A platter's drive hangs in this housing, which swings about a horizontal axis; from the point where the two axes cross, with z up and x toward the tail, the drive (pilot 100 mm, flange 144 mm, eight M5 on 130 mm) seats at z = 25, has its O-ring at z = 21.5, and its 60 mm square motor reaches down to z = -73. A flange with a 70 mm bore and eight M6 on 86 mm drives the housing at x = -94, and a hollow journal with a 36 mm pilot, 8 mm long with its cable guide, and six M5 on 58 mm carries it at x = 80 and lets the motor's leads out, which are wound round the motor by hand from below. The platter's skirt turns at z = 54, a flat base lies at z = -108 under the whole swing, cuts and weights put in 81 N m about x, everything stands in flood coolant, and 300 are needed a year.

A hollow pot with two necks suits sand casting on one core; A356 keeps the swinging mass low.

The pot is 153 mm across with a room of 136 mm, so the wall is 8.5 mm and the leads have room round the motor. A bottom opening of 96 mm leaves 18 mm beside the motor's flats for fingers and tools, and is closed by a flush cap. The bottom edge is bevelled by 10 mm: it sweeps 105.6 mm and clears the base by 2.4 mm, where a square corner would sweep 112 mm and hit.

The drive neck is hollowed to 50 mm, 11 mm under the axis. Its top then stays at z = 14, under the drive's O-ring; a central hollow would reach z = 25 and cut the sealing face.

At the tail the six screws stand in two groups at the sides. There the round wall is over 15 mm thick and takes blind holes 14.3 mm deep; in the middle it is 12 mm.

The model, in FreeCAD:

```python
"""Cradle. Here z = 0 lies 129 mm under the point where the two axes cross."""

import FreeCAD as App
import Part
from FreeCAD import Vector
from math import cos, hypot, radians, sin

SLIP = 0.05
GAP = 0.5  # left free behind the cable guide's collar
BLEND = 2.5
PITCH = {3: 0.5, 4: 0.7, 5: 0.8, 6: 1, 25: 1.5}
LEAD_IN = 1
TAP_ROOM, CONE = 2.5, 0.18  # pitches drilled beyond a blind thread; a drill's point, as a share of its diameter
NECK_TAP = (6, 16.5)
MOUNT_TAP = (5, 15.5)
JOURNAL_TAP = (5, 11.5)
PORT_TAP = (4, 8)
CAP_TAP = (3, 6.5)
AXIS_Z = 129
CASE_D = 144
CASE_SEAT = -20
PILOT_D = 100
CASE_PCD = 130
SHELF_T = 21
RETAINER_T = 11
MOUNT_ANGLES = [a + b for a in range(0, 360, 90) for b in (30, 60)]
HUB_SCREWS = 8
HUB_START = 22.5
FLANGE_X = -94
FLANGE_BORE = 70
POT_D, POT_ROOM, POT_TOP, POT_EDGE, POT_BEVEL, POT_FLOOR = 153, 136, 182, 0.6, 10, 13
POT_BOTTOM = 47
NECK_D, NECK_PCD, NECK_SPIGOT, NECK_BLEND, PORT_X = 103, 86, 4, 3, -86
NECK_ROOM, NECK_DROP, NECK_REACH, PORT_DEPTH = 50, 11, 91, 34  # the neck's hollow is blind, and passes under the case's O-ring
TAIL_NECK_D, TAIL_NECK_X, TAIL_BLEND, CABLE_BORE = 90, 80, 7, 30
SKIRT_L = 3
PLATTER_Z = POT_TOP + SKIRT_L - RETAINER_T
POT_SEAT = PLATTER_Z + CASE_SEAT
JOURNAL_PILOT = 36
JOURNAL_SPIGOT = 6
JOURNAL_PCD = 58
JOURNAL_ANGLES = [side + a for side in (0, 180) for a in (-36, 0, 36)]
GUIDE_COLLAR = 2
JOURNAL_SEAT = JOURNAL_SPIGOT + GUIDE_COLLAR + GAP
LID_D, LID_SPIGOT, LID_PCD, LID_SCREWS = 118, 96, 107, 6
LID_T = 3


def turned(corners):
    """A turned piece, from the corners (diameter, z) of its half section."""
    points = [Vector(d / 2, 0, z) for d, z in corners]
    face = Part.Face(Part.makePolygon(points + points[:1]))
    return face.revolve(Vector(0, 0, 0), Vector(0, 0, 1), 360)


def tube(inner, outer, z0, z1):
    return turned([(inner, z1), (outer, z1), (outer, z0), (inner, z0)])


def at(x, y, z):
    return App.Placement(Vector(x, y, z), App.Rotation())


def placed(shape, place):
    return shape.transformed(place.toMatrix())


def circle(pcd, angles, z=0, start=0):
    """Places on a bolt circle: at the given angles, or so many evenly spaced."""
    if isinstance(angles, int):
        angles = [360 * k / angles for k in range(angles)]
    return [at(pcd / 2 * cos(radians(start + a)), pcd / 2 * sin(radians(start + a)), z) for a in angles]


def tapped(m, depth):
    """A blind thread going down from z = 0, in its deeper tap drill hole."""
    core, floor = m - PITCH[m], -depth - TAP_ROOM * PITCH[m]
    return turned([(0, 0), (m, 0), (m, -depth), (core, -depth), (core, floor), (0, floor - CONE * core)])


def counterbore(bore, d, seat, depth):
    """A counterbored hole going down from z = 0."""
    return turned([(0, 0), (d, 0), (d, -seat), (bore, -seat), (bore, -depth), (0, -depth)])


def lead_in(d, size=LEAD_IN):
    """The chamfer of a bore that a seal passes or a hand meets, going down from z = 0."""
    return turned([(0, 0), (d + 2 * size, 0), (d, -size), (0, -size)])


def along_x(x, y=0, z=AXIS_Z):
    """A place whose z runs toward the tail and whose y points up."""
    return App.Placement(Vector(x, y, z), App.Rotation(Vector(0, 1, 0), Vector(0, 0, 1), Vector(1, 0, 0), "ZXY"))


FLIP = App.Placement(Vector(0, 0, 0), App.Rotation(Vector(0, 1, 0), 180))
PORT = App.Placement(Vector(PORT_X, -NECK_D / 2, AXIS_Z), App.Rotation(Vector(1, 0, 0), 90))


def joins(edge, d):
    """Whether an edge runs where a neck of diameter d meets the pot's wall."""
    return all(
        abs(hypot(p.x, p.y) - POT_D / 2) < 0.01 and abs(hypot(p.y, p.z - AXIS_Z) - d / 2) < 0.01
        for p in edge.discretize(7)
    )


def cradle_body(stock=0):
    """The pot with its two necks, solid; stock lengthens all four ends."""
    top, bottom = POT_TOP + stock, POT_BOTTOM - stock
    body = turned([(0, top + 20), (POT_D, top + 20), (POT_D, POT_BOTTOM + POT_BEVEL), (POT_D - 2 * (POT_BEVEL + stock), bottom), (0, bottom)])
    for d, end, blend in (NECK_D, FLANGE_X - NECK_SPIGOT - stock, NECK_BLEND), (TAIL_NECK_D, TAIL_NECK_X + stock, TAIL_BLEND):
        body = body.fuse(placed(Part.makeCylinder(d / 2, abs(end)), along_x(min(end, 0))))
        body = body.makeFillet(blend, [e for e in body.Edges if joins(e, d)])
    return body.cut(Part.makeBox(2 * POT_D, 2 * POT_D, 40, Vector(-POT_D, -POT_D, top)))


def cradle_room():
    """What the core leaves hollow."""
    floor = POT_BOTTOM + POT_FLOOR
    room = Part.makeCylinder(POT_ROOM / 2, POT_SEAT - SHELF_T - floor, Vector(0, 0, floor))
    room = room.makeFillet(5, [e for e in room.Edges if isinstance(e.Curve, Part.Circle)])
    neck = Part.makeCylinder(NECK_ROOM / 2, NECK_REACH, Vector(-NECK_REACH, 0, AXIS_Z - NECK_DROP), Vector(1, 0, 0))
    neck = neck.makeFillet(BLEND, [e for e in neck.Edges if e.CenterOfMass.x < -NECK_REACH + 0.01])
    return room.fuse(neck)


cradle = cradle_body()
top_face = max(cradle.Faces, key=lambda f: f.CenterOfMass.z)
cradle = cradle.makeChamfer(POT_EDGE, top_face.Edges)
cradle = cradle.cut(cradle_room())

case = at(0, 0, POT_TOP)
cradle = cradle.cut(placed(counterbore(PILOT_D, CASE_D, POT_TOP - POT_SEAT, POT_TOP - AXIS_Z), case))
cradle = cradle.cut(placed(lead_in(CASE_D), case))
cradle = cradle.cut(placed(lead_in(PILOT_D), at(0, 0, POT_SEAT)))
cradle = cradle.cut([placed(tapped(*MOUNT_TAP), p) for p in circle(CASE_PCD, MOUNT_ANGLES, POT_SEAT)])

lid = at(0, 0, POT_BOTTOM) * FLIP
cradle = cradle.cut(placed(counterbore(LID_SPIGOT, LID_D, LID_T, 2 * POT_FLOOR), lid))
cradle = cradle.cut(placed(lead_in(LID_SPIGOT), lid * at(0, 0, -LID_T)))
cradle = cradle.cut([placed(tapped(*CAP_TAP), lid * p) for p in circle(LID_PCD, LID_SCREWS, -LID_T)])

flange = along_x(FLANGE_X) * FLIP
cradle = cradle.cut(placed(tube(FLANGE_BORE - SLIP, NECK_D + 1, 0, NECK_SPIGOT), flange))
cradle = cradle.cut([placed(tapped(*NECK_TAP), flange * p) for p in circle(NECK_PCD, HUB_SCREWS, start=HUB_START)])

tail = along_x(TAIL_NECK_X)
cradle = cradle.cut(placed(counterbore(CABLE_BORE, JOURNAL_PILOT, JOURNAL_SEAT, TAIL_NECK_X / 2), tail))
cradle = cradle.cut(placed(lead_in(JOURNAL_PILOT), tail))
cradle = cradle.cut([placed(tapped(*JOURNAL_TAP), tail * p) for p in circle(JOURNAL_PCD, JOURNAL_ANGLES)])

# leak test port
port_d, port_thread = PORT_TAP
cradle = cradle.cut(placed(counterbore(port_d - PITCH[port_d], port_d, port_thread, PORT_DEPTH), PORT))

result = cradle
Part.show(result)
```
